Each case of our stacking bookcase has a sill behind the foot of its door, seen when the door is open. It carries the front of the floor (150 N), stops the door, and is where the case is held down to the deck below.

Datums: centreline, deck surface, sill front face. The case sides are 838 mm apart. The floor is 9 mm thick; its top is at 22 mm and its front edge 19 mm behind the face. The deck has M4 inserts 385 mm either side of centre, 9.5 mm behind the face, for countersunk screws driven from above. The door carries 10 x 4 mm magnets 330 mm either side, 11 mm up, and yours must face them. A felt strip, 5 mm high and 2 thick, covers the top of the face. In one case, steel straps 2.5 mm high lie on the deck, starting 19.5 mm behind the face.

900 a year, finished dark.

A sill with one section from end to end can be moulded in lengths, crosscut to 838 mm and drilled. It is mahogany, because it shows whenever the door is up.

The body is 19 mm wide and 22 mm high, level with the floor. A ledge behind it reaches 8 mm under the floor, with its top at 13 mm. The ledge is 9 mm thick, so its underside is 4 mm above the deck and clears the straps by 1.5 mm. One section therefore serves every case.

Two 5 mm holes, countersunk to 9.2 mm, take the tie screws down through the full height, so the heads lie flush with the floor. Two blind holes in the front face, 10.1 mm in diameter and 4 mm deep, seat the magnets flush. They lie below the felt, which keeps its full 5 mm strip at the top.

The model, in CadQuery:

```python
"""Front sill."""

import cadquery as cq

WIDTH = 868
SIDE_T = 15
FLOOR_T = 9
FLOOR_TOP = 22
SILL_W = 19
SILL_LEDGE = 8
TIE_SCREW_X = 385
INNER = WIDTH - 2 * SIDE_T
MAGNET_D = 10
MAGNET_T = 4
MAGNET_X = 330
HANDS = (-1, 1)


def sill_section():
    """Its ledge carries the floor, and clears the steel straps on the deck."""
    ledge_top = FLOOR_TOP - FLOOR_T
    return (
        cq.Workplane("YZ")
        .moveTo(0, 0)
        .lineTo(SILL_W, 0)
        .lineTo(SILL_W, ledge_top - FLOOR_T)
        .lineTo(SILL_W + SILL_LEDGE, ledge_top - FLOOR_T)
        .lineTo(SILL_W + SILL_LEDGE, ledge_top)
        .lineTo(SILL_W, ledge_top)
        .lineTo(SILL_W, FLOOR_TOP)
        .lineTo(0, FLOOR_TOP)
        .close()
    )


sill = sill_section().extrude(INNER / 2, both=True)

# Countersunk tie screws, down through the sill
sill = (
    sill.copyWorkplane(cq.Workplane("XY", origin=(0, 0, FLOOR_TOP)))
    .pushPoints([(s * TIE_SCREW_X, SILL_W / 2) for s in HANDS])
    .cskHole(5, 9.2, 90)
)

# Magnet pockets in the front face
sill = (
    sill.copyWorkplane(cq.Workplane("XZ"))
    .pushPoints([(s * MAGNET_X, FLOOR_TOP / 2) for s in HANDS])
    .hole(MAGNET_D + 0.1, MAGNET_T)
)

result = sill
```
